The bottom of a small mining rover's dust-tight body closes a space 515 mm long and 376 mm wide between upright walls, and rests on two 25 mm crossbars centred 72 mm ahead of and behind the drive axle. Measured from the axle's middle (x forward, y left), the space reaches from x −248.5 to 266.5, and its bottom takes a winch on M5 screws at x −223 and −137, y −99 and −126, whose rope pulls up with 400 N at peak; a 2.5 kg battery's clamp on M5 at (−122, 12) and (−122, 152); units on M4 at (0, 112 ± 20), (46, 112 ± 14), (155, 140 ± 28) and (175, −125 ± 36); a circuit board on M3 at x 48, 142 and 236, y −34 and 74; and four 12.7 mm cable glands at (±14, ±22). Two mast posts bolt through the rear edge with M5 at y ±122, 11.5 mm above the underside; one is needed a year, in a shop that can't weld thin aluminium.

This piece ties four walls together and carries the electrics, and it can't be welded. I make it a shallow tray: 1.5 mm 5052 sheet, laser-cut with all its holes, then folded up 20 mm on four sides. 5052 takes the 1.5 mm inside radius without cracking.

- The folds give each wall a rivet face and stiffen the edges. Their outer faces stand 515 by 376 mm apart, to meet the walls.
- The rivet line lies 11.5 mm above the underside, level with the mast bolts, so one line serves both.
- Each fold stops 1.5 mm short of the flat's corners, so neighbouring folds don't collide. That leaves a gap of about 4 mm, as high as the folds, where dust would get in at each corner, so a bead of silicone closes all four once the walls are riveted on. It's the neutral-cure kind, since the other gives off acetic acid, which corrodes aluminium and the electrics' copper.
- Five 4.1 mm rivet holes over each crossbar hold the sheet down. One lies at y −112, beside the winch, where the rope lifts.
- Every screw has a plain clearance hole, so the tray needs no tapping.

The part in build123d (millimetres):

```python
"""Floor."""

from build123d import *

RIGHT, LEFT, REAR, FRONT = -1, 1, -1, 1
SIDES, ENDS = (RIGHT, LEFT), (REAR, FRONT)
CLEAR = {3: 3.4, 4: 4.5, 5: 5.5, 6: 6.6, 8: 9, 10: 11}  # ISO 273 medium
RIVET_HOLE = 4.1
PG7_HOLE = 12.7
POWER_LEAD = 4.5
SIGNAL_LEAD = 3
WALL_X = {REAR: -250, FRONT: 268}
BODY_Y = 190
SIDE_T = 2
SHEET_T = 1.5
FLANGE, FLANGE_RIVET = 20, 11.5  # height of folded edges, and their rivet line
INSIDE_Y = BODY_Y - SIDE_T
FLOOR_RIVETS = (-185, -20, 150)
WALL_FOOT_RIVETS = (-75, 75)
TUBE = 25
UPRIGHT_X = 72
BEARER_RIVETS = (-172, -112, -18, 18, 172)
POST_Y = 122
PIN_L = 20
LEAD_Y = POST_Y - (TUBE + PIN_L) / 2
WINCH_X = -180
WINCH_BOLTS = [(x, y) for x in (-43, 43) for y in (20, 47)]
SPOOL_FLANGE_T = 3
SPOOL_W = 21
SPOOL_AT = 7
SPOOL_L = SPOOL_W + 2 * SPOOL_FLANGE_T
WINCH_Y = LEAD_Y - SPOOL_AT - SPOOL_L / 2  # the gearbox's face
BATTERY, BATTERY_AT = (180, 110, 80), (-122, 82)
STRAP_BOLTS = [(0, s * (BATTERY[1] / 2 + 15)) for s in SIDES]
FUSE_AT = (0, 112)
FUSE_SCREW = 20
STOP_FUSE_AT = (46, 112)
STOP_FUSE_SCREW = 14
CONTACTOR_AT = (155, 140)
CONTACTOR_SCREW = 28
RADIO_AT = (175, -125)
RADIO_SCREW = 36
BOARD_AT = (142, 20)
BOARD_HOLES = [(x, y) for x in (-94, 0, 94) for y in (-54, 54)]
FLOOR_PORTS = {(side, d): (end * 14, side * 22) for side in SIDES for end, d in zip(ENDS, (POWER_LEAD, SIGNAL_LEAD))}  # a gland for each lead of the wheel motors
X, Y, Z = Vector(1, 0, 0), Vector(0, 1, 0), Vector(0, 0, 1)
UP = (Align.CENTER, Align.CENTER, Align.MIN)


def hole(at, along, d, depth, **finish):
    """A drilled hole; finish is tap and tap_depth, ream, countersink, or blind for the drill's point."""
    return dict(at=Vector(at), along=Vector(along), d=d, depth=depth, **finish)


def drill(holes):
    for h in holes:
        d = h.get("ream", h["d"])
        with Locations(Plane(h["at"], z_dir=h["along"])):
            with Locations((0, 0, -1)):
                Cylinder(d / 2, h["depth"] + 1, align=UP, mode=Mode.SUBTRACT)
                if "tap" in h:
                    Cylinder(h["tap"] / 2, h["tap_depth"] + 1, align=UP, mode=Mode.SUBTRACT)
            if "countersink" in h:
                Cone(h["countersink"] / 2, 0, h["countersink"] / 2, align=UP, mode=Mode.SUBTRACT)
            if h.get("blind"):
                with Locations((0, 0, h["depth"])):
                    Cone(d / 2, 0, 0.3 * d, align=UP, mode=Mode.SUBTRACT)


def circles(points, d):
    with Locations(*points):
        Circle(d / 2, mode=Mode.SUBTRACT)


def flange(edge, out, up, width, height, t):
    """An edge folded up square; edge is the middle of the line where the underside leaves the flat."""
    with BuildSketch(Plane(edge, x_dir=out, z_dir=out.cross(up))) as section:
        with BuildLine():
            RadiusArc((0, 0), (2 * t, 2 * t), -2 * t)
            Polyline((2 * t, 2 * t), (2 * t, height), (t, height), (t, 2 * t))
            RadiusArc((t, 2 * t), (0, t), t)
            Line((0, t), (0, 0))
        make_face()
    extrude(section.sketch, amount=width / 2, both=True)


def around(centre, offsets):
    return [(centre[0] + x, centre[1] + y) for x, y in offsets]


def ears(reach):
    return [(0, -reach), (0, reach)]


WINCH_FLOOR_BOLTS = [(WINCH_X + x, -WINCH_Y - y) for x, y in WINCH_BOLTS]
FLOOR_UNITS = (("Fuse holder", FUSE_AT, FUSE_SCREW), ("Stop fuse", STOP_FUSE_AT, STOP_FUSE_SCREW), ("Contactor", CONTACTOR_AT, CONTACTOR_SCREW), ("Radio", RADIO_AT, RADIO_SCREW))

rear, front = WALL_X[REAR] + 3 * SHEET_T, WALL_X[FRONT] - 3 * SHEET_T
half, middle, line = INSIDE_Y - 2 * SHEET_T, (rear + front) / 2, FLANGE_RIVET
with BuildPart() as floor:
    with BuildSketch():
        with Locations((middle, 0)):
            Rectangle(front - rear, 2 * half)
        circles([(e * UPRIGHT_X, y) for e in ENDS for y in BEARER_RIVETS], RIVET_HOLE)
        circles(WINCH_FLOOR_BOLTS + around(BATTERY_AT, STRAP_BOLTS), CLEAR[5])
        circles([p for _, at, reach in FLOOR_UNITS for p in around(at, ears(reach))], CLEAR[4])
        circles(around(BOARD_AT, BOARD_HOLES), CLEAR[3])
        circles(FLOOR_PORTS.values(), PG7_HOLE)
    extrude(amount=SHEET_T)
    # The folds stop short of the corners; a bead of neutral-cure silicone closes each gap once the walls are riveted on
    for s in SIDES:
        flange((middle, s * half, 0), Y * s, Z, front - rear - 2 * SHEET_T, FLANGE, SHEET_T)
        drill([hole((x, s * INSIDE_Y, line), -Y * s, RIVET_HOLE, SHEET_T) for x in FLOOR_RIVETS])
    for e, x in ((REAR, rear), (FRONT, front)):
        flange((x, 0, 0), X * e, Z, 2 * half - 2 * SHEET_T, FLANGE, SHEET_T)
        drill([hole((x + 2 * e * SHEET_T, y, line), -X * e, RIVET_HOLE, SHEET_T) for y in WALL_FOOT_RIVETS])
    drill([hole((rear - 2 * SHEET_T, s * POST_Y, line), X, CLEAR[5], SHEET_T) for s in SIDES])

result = floor.part
```
